One side of a tilting camera cradle turns on a motor; the other needs a short shaft that runs in a ball bearing and lets wires through its middle. Distances count outward from the cradle's outer face.

The cradle's wall is 2 mm sheet with a reamed 10 mm bore. Three M2.5 × 6 screws come through it from inside, on a 16 mm circle. The yoke's cheek lies between 17 and 19 mm and has a 22 mm hole; the shaft goes in from outside through this hole, with its bearing already on. The bearing is a 6800, 10 × 19 × 5 mm, and its inner ring begins at 19 mm. Its outer ring is free to slide lengthwise.

Three thin leads pass the shaft. A flanged bush, 7.9 mm across, protects them at the cradle's end. The shaft carries no more than 5 N and swings through 110°. 150 a year.

Every surface that matters is round and on one axis, so this is a turned part. Aluminium is strong enough: 5 N at the bearing's middle gives 5 × 21.5 = 108 N mm at the cradle, under 1 MPa in the 12 mm body.

The bush sets the bore at 8 mm. A 9.96 mm spigot, 1.8 mm long, centres the shaft in the cradle's wall without standing through it. The flange is 21 mm across, so it passes the cheek's 22 mm hole. It is 4 mm thick, which is what the 6 mm screws have left after the sheet.

A 12 mm body runs out to a shoulder at 19 mm, against which the inner ring sits. The journal is 10.005 mm, a light press fit, so the ring turns with the shaft while the outer ring slides. Journal, shoulder, spigot and the flange's face on the cradle are cut in one chucking, the last two with a grooving tool from behind the flange before parting off, and so run true to each other. The bore's ends are chamfered for the leads.

CAD program (CadQuery, mm):

```python
"""Stub shaft."""

import cadquery as cq

REAMED_PLAY = 0.04  # on the diameter of a pilot or a pin in a reamed hole
LEAD_IN = 0.4
GIMBAL_BORE = 8
YOKE_HALF = 77
STUB_FLANGE = (21, 4)
STUB_D = 12
STUB_PCD = 16
CRADLE_BORE, SPIGOT_L = 10, 1.8  # bore in the cradle's wall, and length of the shaft's spigot in it
STUB_BEARING = (10, 19, 5)
CRADLE_X = (-58, 73)


def revolved(profile):
    """A solid of revolution about z from (radius, z) corners."""
    return cq.Workplane("XZ").polyline(profile).close().revolve(360, (0, 0, 0), (0, 1, 0))


STUB_SHOULDER = YOKE_HALF + CRADLE_X[0]


def spigot(d, face, way):
    """The corners of a spigot that stands on a face at z, from its end to its root."""
    r, end = (d - REAMED_PLAY) / 2, face + way * SPIGOT_L
    return [(r - LEAD_IN, end), (r, end - way * LEAD_IN), (r, face)]


STUB_JOURNAL, STUB_END = STUB_BEARING[0] + 0.005, STUB_SHOULDER + STUB_BEARING[2] + 0.5


def stub_profile():
    (flange, flange_t), journal, bore = STUB_FLANGE, STUB_JOURNAL / 2, GIMBAL_BORE / 2
    return [(bore, 0.3 - SPIGOT_L), (bore + 0.3, -SPIGOT_L), *spigot(CRADLE_BORE, 0, -1), (flange / 2, 0), (flange / 2, flange_t), (STUB_D / 2, flange_t), (STUB_D / 2, STUB_SHOULDER), (journal, STUB_SHOULDER),
            (journal, STUB_END - LEAD_IN), (journal - LEAD_IN, STUB_END), (bore + 0.3, STUB_END), (bore, STUB_END - 0.3)]


stub_holes = (
    cq.Workplane("XY")
    .polarArray(STUB_PCD / 2, 60, 360, 3)
    .circle(2.5 / 2)  # M2.5
    .extrude(STUB_FLANGE[1])
)

result = revolved(stub_profile()).cut(stub_holes)
```
